Three of these inserts, at 120°, close on a round steel part and hold it on centre. Datum: the part's axis while held, at the insert's underside.

- Workpiece: 58 mm rim from height 8.5 up, 10 mm thick; below it a shoulder just under 41 mm, 2.5 deep; below that a stem just under 26 mm. It is gripped by the rim.
- Finger: a post 18 mm wide, inner face at radius 36.5, top at height 19. Down that face runs a round flute, 11 mm across, centred on radius 33.5. Two M3x10 screws come through the post at heights 6 and 14, their tips at radius 33.
- Without a part, each insert travels 7 mm further in and must not touch its neighbours.
- Grip: 551 N per insert.
- Room: 40 mm wide, 25 mm high.
- Up to 1,500 a year, in small lots.

The part's own steps give the bore: arcs of 58, 41 and 26 mm, one above the other, with a ledge under the rim. The 58 mm arc does the gripping. Its sharp ends are cut back, and it still wraps about 63° of the rim.

Steel parts rub on the arcs at every grip, so the steel is 16MnCr5, milled from flat bar, with the gripping faces case-hardened. They are ground as a set of three, which puts the three arcs on one centre. Blackening finishes them.

Closing 7 mm further brings neighbours 12.1 mm nearer to each other. Their facing sides are parallel and 13 mm apart with a part held, so 0.9 mm remains when shut.

The flat back passes the grip straight into the post. Two ears with 0.1 mm of play each side and a 10.5 mm rib in the flute stop the insert from turning. The rib also gives the M3 screws about 5.7 mm of thread. The insert is 32 mm wide and 19 high, flush with the post's top.

The part in CadQuery (millimetres):

```python
"""Arc insert."""

from math import radians, sin, tan
import cadquery as cq

JAW_ANGLES = (0, 120, 240)
OPENING = 7
LEAD = 0.3  # chamfer on the mouths of seats and threads
EDGE = 0.3
PITCH = {3: 0.5, 5: 0.8, 6: 1, 8: 1.25}  # ISO 261 coarse threads
TAP_DRILL = {3: 2.5, 5: 4.2, 6: 5, 8: 6.8}
RUN_OUT = 2  # pitches that a blind hole is drilled beyond its thread
FLAT_R = 54  # from the gripper's axis to the outer end of a shut jaw, which carries the finger
FINGER_X = -18.5
FINGER_PITCH = 18
FINGER_W = 18
POST_T = 12
FLUTE_D = 11
INSERT_W, INSERT_H = 32, 19
INSERT_BACK = FLAT_R + OPENING + FINGER_X - POST_T / 2
INSERT_GAP = 13  # between neighbours that hold a workpiece; 0.9 is left when shut
LEDGE_Z, STEP_Z = 8.5, 6
INSERT_ARCS = ((58, LEDGE_Z, INSERT_H), (41, STEP_Z, LEDGE_Z), (26, 0, STEP_Z))  # diameter, from, to
HORN_X = 24.7  # the sharp ends of the high arc are cut back to here
INSERT_CORNER, LEDGE_CORNER = 4.2, 4  # 45 degree corners at the back, round ones on the ledge
EAR_L, EAR_PLAY, KEY_MARGIN = 2.4, 0.2, 2.5  # two ears hug the post, and a rib lies in its flute
RIB_D, RIB_X = FLUTE_D - 0.5, INSERT_BACK + POST_T / 2 - FINGER_PITCH / 2
INSERT_THREAD = 6.8
INSERT_SCREW_ZS = (6, 14)


def tapped_hole(size, depth, lead=LEAD):
    """A blind metric thread with its run-out."""
    r, drill_r = size / 2, TAP_DRILL[size] / 2
    end = depth + RUN_OUT * PITCH[size]
    return (
        cq.Workplane("XY")
        .polyline([(0, 0), (0, r + lead), (-lead, r), (-depth, r), (-depth, drill_r), (-end, drill_r), (-end, 0)])
        .close()
        .revolve(360, (0, 0), (1, 0))
    )


def insert_blank():
    """The insert's blank. Its front faces lie parallel to its neighbours'."""
    half, sector = INSERT_W / 2, radians(180 / len(JAW_ANGLES))
    nose = INSERT_GAP / 2 / sin(sector)
    corners = [(INSERT_BACK + EAR_L, half - INSERT_CORNER - EAR_L), (INSERT_BACK - INSERT_CORNER, half), (nose + half / tan(sector), half)]
    outline = [*corners, (nose, 0), *[(x, -y) for x, y in reversed(corners)]]
    return cq.Workplane("XY").polyline(outline).close().extrude(INSERT_H)


def ledge_blank():
    """The blank with the two corners of its ledge rounded."""
    return insert_blank().edges("|Z").edges("<Y or >Y").edges("<X").fillet(LEDGE_CORNER)


post = (
    cq.Workplane("XY", origin=(INSERT_BACK, 0, 0))
    .box(POST_T, FINGER_W + EAR_PLAY, INSERT_H, centered=(False, True, False))
)
rib = cq.Workplane("XY", origin=(RIB_X, 0, 0)).circle(RIB_D / 2).extrude(INSERT_H)
body = insert_blank().cut(post).union(rib)

ledge_corners = (
    cq.Workplane("XY", origin=(0, 0, STEP_Z))
    .rect(2 * HORN_X, 2 * INSERT_W)
    .extrude(INSERT_H)
    .cut(ledge_blank().translate((0, 0, STEP_Z)))
)
body = body.cut(ledge_corners)

# Ears and rib stop short of the top and the bottom
for z in (0, INSERT_H):
    body = body.cut(
        cq.Workplane("XY", origin=(INSERT_BACK, 0, z))
        .box(POST_T, INSERT_W, 2 * KEY_MARGIN, centered=(False, True, True))
    )

# Stepped arcs that take the workpiece
for d, floor, top in INSERT_ARCS:
    body = body.cut(
        cq.Workplane("XZ")
        .polyline([(0, floor), (d / 2, floor), (d / 2, top - EDGE), (d / 2 + EDGE, top), (0, top)])
        .close()
        .revolve(360, (0, 0), (0, 1))
    )
body = body.cut(
    cq.Workplane("XY", origin=(0, 0, LEDGE_Z))
    .box(2 * HORN_X, INSERT_W, INSERT_H, centered=(True, True, False))
)

for z in INSERT_SCREW_ZS:
    body = body.cut(tapped_hole(3, INSERT_THREAD).translate((RIB_X + RIB_D / 2, 0, z)))

result = body
```
